- Inlet collar of a hand shower: joins the hose and clamps a porcelain grip.
- Datum: the collar's face towards the grip; distances run towards the hose.
- Grip side: a soft washer, 23 mm across, lies on the face. A 12 mm water tube, M12 x 1, reaches 8 mm in, or 1.3 mm more or less as the grip's length varies. The tube is already fixed at its far end.
- Hose side: G1/2 nut with 10 mm of thread, 9 mm of it engaged when tight, sealing on an 18.5 x 10 x 2 mm flat washer.
- Must hold a check valve cartridge, 14 mm across and 11 mm long, replaceable once the hose is off.
- 1,000 kPa static, 75 °C; polished look.
- One per mixer, 2,000 a year.

Since the tube is fixed at its far end, screwing this collar onto it draws the grip tight. The M12 x 1 thread is 10.5 mm long in a hole 12 mm deep, so the tube can go in 9.3 mm behind the shortest grip without touching the floor. Compound locks and seals it.

The collar is turned from CW617N bar, 29 mm long. A 24 mm rim covers the washer, and a curve brings it down to an 18 mm waist. That waist is smaller than the root of the G1/2 thread, so the threading tool runs out without a separate relief.

The check valve sits in a 14 mm pocket, 11 mm deep, open to the hose. It rests on the step to the 9 mm bore, and the hose washer's 10 mm hole shuts it in. The wall round it is 2 mm at the waist. The outside is chromed, with the threads masked.

The part in OpenSCAD (millimetres):

```openscad
// Tail. The handset's inlet collar.

$fn = 96;

G12 = 20.955;
FINE = 1;
G_LEAD = 1.2;
SMALL_PORT_D = 12;
PORT_TAP = 10.5;
PORT_DEPTH = 12;
HOSE_THREAD = 9;
FERRULE_D = 24;
FERRULE_RIM = 1.5;
TAIL_WAIST = 18;
TAIL_FLARE = 10;
TAIL_CURVE = 14;
TAIL_L = 29;
CHECK_D = 14;
CHECK_L = 11;
NECK_BORE = 9;

root = TAIL_L - HOSE_THREAD;
eps = 0.01;

// Points of the hollow arc from a to b, its centre to the right of the way there.
function hollow_arc(a, b, r, steps = 24) =
    let (
        chord = b - a,
        l = norm(chord),
        c = (a + b) / 2 + sqrt(r * r - l * l / 4) * [chord.y, -chord.x] / l,
        from = atan2(a.y - c.y, a.x - c.x),
        to = atan2(b.y - c.y, b.x - c.x)
    )
    [for (i = [0 : steps])
        let (t = from + (to - from) * i / steps)
        c + r * [cos(t), sin(t)]];

module body() {
    rotate_extrude()
        polygon(concat(
            [[0, 0], [FERRULE_D / 2, 0]],
            hollow_arc([FERRULE_D / 2, FERRULE_RIM], [TAIL_WAIST / 2, TAIL_FLARE], TAIL_CURVE),
            [
                [TAIL_WAIST / 2, root],
                // G1/2 for the hose
                [G12 / 2, root],
                [G12 / 2, TAIL_L - G_LEAD],
                [G12 / 2 - G_LEAD, TAIL_L],
                [0, TAIL_L]
            ]
        ));
}

difference() {
    body();

    // A thread up from z = 0, in a hole with a flat floor.
    translate([0, 0, -eps])
        cylinder(d = SMALL_PORT_D, h = PORT_TAP + eps);
    translate([0, 0, -eps])
        cylinder(d = SMALL_PORT_D - FINE, h = PORT_DEPTH + eps);

    translate([0, 0, -eps])
        cylinder(d = NECK_BORE, h = TAIL_L + 2 * eps);
    translate([0, 0, TAIL_L - CHECK_L])
        cylinder(d = CHECK_D, h = CHECK_L + eps);
}
```
